The lead screw of a car jack pulls two cross pins together, from 372 to 72 mm between their axes. Measured from the first pin's axis, outward positive: the screw turns in that pin's 14.5 mm hole and pushes on a needle thrust bearing of 17 mm bore, with a track out to 29 mm and sharp-edged washers, which lies from 22.5 to 26.5 mm. Between that pin's flat, at 10 mm, and the bearing stands a spacer of 17.3 mm bore, whose foot closes in to 14.5 mm. A stop tube of 15 mm bore is fixed to it from −14.3 to −58.5 mm. The second pin has a Tr14 × 3 thread, reaching 14 mm inward and 10 mm outward of its axis. A wrench with a slot of 28.6 × 7.1 mm turns the outer end, and a hook of 10 mm rod must do so too. With 2 t on the jack and its arms at 28° to the ground, pull reaches 37 kN and torque 47 N m. 100,000 a year, at a tight price.

Tension and torsion meet in the thread's 10.5 mm core: 37 kN gives 427 MPa, 47 N m gives 207 MPa in shear, and together they make about 560 MPa. I choose 42CrMo4 bar that comes tempered, at the thread's own 14 mm. Only the end is heated and upset, so the long shank needs no quench and stays straight. The thread is cut and the screw phosphated.

The forged end has a 29 mm shoulder that backs the whole bearing track, and a flat eye 28 mm wide and 6.5 mm thick for the wrench, with a 12 mm hole for the hook. The eye has 7° of draft.

A 16.97 mm seat centres the bearing. A half-round relief of 0.5 mm at the shoulder lets the sharp-edged washer lie flat. The stop tube is rolled into a shallow neck of 12.4 mm, still thicker than the core. The tip lies at −387 mm, so the nut is fully engaged even when the jack is folded.

The part in CadQuery (millimetres):

```python
"""Lead screw."""

from math import radians, tan
import cadquery as cq

TRUNNION_FLAT = 10
THREAD_D = 14
LEAD = 3
CORE_D = 10.5
FLANK = 15
GROOVE_TIP = 1
TIP_Z, TIP_CHAMFER = -387, 1.9
THREAD_Z, RUN_OUT = -57, 1.8  # the thread runs out into the full bar, inside the sleeve
NECK_Z = -49
NECK_R = 3
NECK_D = 12.4
SPACER_L = 12.5
BEARING_BORE = 17
TRACK_D = 29
WASHER_T = 1
NEEDLE_D = 2
BEARING_Z, BEARING_H = TRUNNION_FLAT + SPACER_L, NEEDLE_D + 2 * WASHER_T
SEAT_D, SEAT_Z, SEAT_CONE = BEARING_BORE - 0.03, TRUNNION_FLAT + 7, 3  # it centres washers, cage and spacer
SHOULDER_Z, SHOULDER_L, SHOULDER_CONE = BEARING_Z + BEARING_H, 5.8, 10
RELIEF_R = 0.5  # a half-round relief at the shoulder lets the sharp-edged washer lie flat, and is no wider than it is thick
RING_Z, RING_D, RING_END, RING_HOLE, RING_T, FORGE_DRAFT = 41, 28, 12.5, 12, 6.5, 7


def lathed(corners):
    """A solid of revolution about z from corners (r, z)."""
    return cq.Workplane("XZ").polyline(corners).close().revolve(360, (0, 0), (0, 1))


def thread_grooves(root, crest, first, last):
    """The turns of a trapezoidal groove that narrows from the radius `crest` to the radius `root`."""
    mouth = GROOVE_TIP / 2 + abs(crest - root) * tan(radians(FLANK))
    turn = (
        cq.Workplane("XZ")
        .polyline([(root, -GROOVE_TIP / 2), (crest, -mouth), (crest, mouth), (root, GROOVE_TIP / 2)])
        .close()
        .sweep(cq.Workplane(obj=cq.Wire.makeHelix(LEAD, LEAD, root)), isFrenet=True)
    )
    return turn.newObject(
        [turn.val().moved(cq.Location((0, 0, k * LEAD))) for k in range(first // LEAD - 1, last // LEAD + 1)]
    )


def drive_end():
    """The screw's upset end: a shoulder, and a flat ring whose edges are parallel inside the wrench."""
    r, ring, top = TRACK_D / 2, RING_D / 2, SHOULDER_Z + SHOULDER_L
    half, hole = RING_T / 2, RING_HOLE / 2
    end = (
        cq.Workplane("YZ")
        .moveTo(-ring, SHOULDER_Z + 0.5)
        .lineTo(ring, SHOULDER_Z + 0.5)
        .lineTo(ring, RING_Z)
        .tangentArcPoint((ring - RING_END, RING_Z + RING_END), relative=False)
        .lineTo(RING_END - ring, RING_Z + RING_END)
        .tangentArcPoint((-ring, RING_Z), relative=False)
        .close()
        .extrude(half, taper=FORGE_DRAFT)
        .cut(
            cq.Solid.makeCone(
                hole,
                hole + half * tan(radians(FORGE_DRAFT)),
                half,
                cq.Vector(0, 0, RING_Z),
                cq.Vector(1, 0, 0),
            )
        )
        .faces(">X")
        .edges()
        .fillet(1.5)
        .mirror("YZ", union=True)
    )
    shoulder = (
        lathed([(0, SHOULDER_Z), (r, SHOULDER_Z), (r, top - r * tan(radians(SHOULDER_CONE))), (0, top)])
        .edges("%CIRCLE")
        .edges(">Z")
        .fillet(1.5)
    )
    return end.union(shoulder)


r, seat, plain = THREAD_D / 2, SEAT_D / 2, THREAD_Z + RUN_OUT
shank = [(0, plain - r), (r, plain), (r, SEAT_Z - SEAT_CONE), (seat, SEAT_Z), (seat, SHOULDER_Z), (0, SHOULDER_Z)]
screw = (
    lathed([(0, TIP_Z), (r - TIP_CHAMFER, TIP_Z), (r, TIP_Z + TIP_CHAMFER), (r, plain), (0, plain)])
    .cut(thread_grooves(CORE_D / 2, r + 0.2, TIP_Z, THREAD_Z))
    .union(lathed(shank))
    .cut(cq.Solid.makeTorus(NECK_D / 2 + NECK_R, NECK_R, cq.Vector(0, 0, NECK_Z), cq.Vector(0, 0, 1)))
    .union(drive_end())
    .cut(cq.Solid.makeTorus(seat, RELIEF_R, cq.Vector(0, 0, SHOULDER_Z - RELIEF_R), cq.Vector(0, 0, 1)))
)

result = screw
```
